Users roll the compass round between finger and thumb by this piece, while pressing down with up to 15 N.

It stands on the crown of a bow spring made of hardened strip, 8 mm wide and 0.8 mm thick, with an outside radius of 10.2 mm. Take the centre of the crown's outer face as datum. The strip has an elliptical hole there, 3.1 mm along the strip and 1.2 mm across it. The handle must neither turn in that hole nor work loose, and the hole can't grow, because the spring is most stressed there.

Inside the bow there is 5 mm of free depth below the strip. Above the datum, stay within 30 mm so that the compass fits its tray.

Hands will be sweaty and the air dusty. We need 30,000 a year.

The hole sets the fastening: a flat elliptical tail, 3.0 × 1.1 mm, which passes through the strip and is riveted over inside. The ellipse takes the twist, and the spring loses only 1.2 mm of its width.

That calls for steel that spreads without cracking, so the handle is cold headed from C10C wire, then knurled and blackened. The tail is made 1.7 mm longer than the strip is thick and closes to a head 3.5 mm across and 0.5 mm high.

Above the strip, a 3.3 mm neck gives a shoulder wider than the hole. It beds on the curved crown and carries the 15 N press. The neck is 2.3 mm long and opens through a short cone into the grip.

The grip has diamond knurling for sweaty fingers, 5.6 mm over the teeth. The top is 13.7 mm above the crown.

The part in CadQuery (millimetres):

```python
"""Handle. Along z from its shoulder on the bow. Its flat tail turns the bow; riveting spreads the tail and beds the shoulder on the crown."""

from math import pi
import cadquery as cq

BOW_R = 9.8
BOW_T = 0.8
BOW_W = 8
HANDLE_D, HANDLE_L, HANDLE_CHAMFER, NECK_D, NECK_L, NECK_CONE = 5.3, 11.4, 0.3, 3.3, 2.3, 0.9
RIVET_L = 3
RIVET_W = 1.1
RIVET_HEAD_D, RIVET_HEAD_H = 3.5, 0.5
KNURL_PITCH, KNURL_LONG, KNURL_H, KNURL_ROOT = 0.9, 1.2, 0.25, 0.08


def knurl(d, start, end):
    """Diamond teeth raised on a grip of diameter d. They stand on its root diameter."""
    count, rows = round(pi * d / KNURL_PITCH), round(2 * (end - start) / KNURL_LONG)
    root, step = d / 2 - KNURL_ROOT, (end - start) / rows

    def diamond(size):
        return [(size * u * pi * root / count, size * v * step) for u, v in ((1, 0), (0, 1), (-1, 0), (0, -1))]

    tooth = (
        cq.Workplane("YZ", origin=(root - 0.06, 0, 0))
        .polyline(diamond(0.97)).close()
        .workplane(offset=KNURL_H + 0.06)
        .polyline(diamond(0.2)).close()
        .loft(ruled=True)
        .val()
    )
    return cq.Workplane("XY").newObject([
        tooth.moved(cq.Location((0, 0, start + row * step), (0, 0, 1), (k + row / 2) * 360 / count))
        for row in range(1, rows)
        for k in range(count)
    ])


r, c, top = HANDLE_D / 2 - KNURL_ROOT, HANDLE_CHAMFER - KNURL_ROOT, NECK_L + HANDLE_L
tail = -BOW_T - RIVET_HEAD_H

head = [(0, tail), (RIVET_L / 2, tail), (RIVET_HEAD_D / 2, tail + RIVET_HEAD_H / 2), (RIVET_HEAD_D / 2, -BOW_T / 2)]
neck = [(NECK_D / 2, -BOW_T / 2), (NECK_D / 2, NECK_L)]
grip = [(r, NECK_L + NECK_CONE), (r, top - c), (r - c, top), (0, top)]

bow = (
    cq.Workplane("XZ")
    .center(0, -BOW_R - BOW_T / 2)
    .circle(BOW_R + BOW_T / 2)
    .circle(BOW_R - BOW_T / 2)
    .extrude(BOW_W, both=True)
)

# The flat tail runs through the bow, from inside the rivet head to inside the neck
shank_start = tail + RIVET_HEAD_H / 2
shank = (
    cq.Workplane("XY", origin=(0, 0, shank_start))
    .ellipse(RIVET_L / 2, RIVET_W / 2)
    .extrude(NECK_L - shank_start)
)

handle = (
    cq.Workplane("XZ")
    .polyline(head + neck + grip).close()
    .revolve(360, (0, 0), (0, 1))
    .cut(bow)
    .union(shank)
    .union(knurl(HANDLE_D, NECK_L + NECK_CONE, top - HANDLE_CHAMFER))
)

result = handle
```
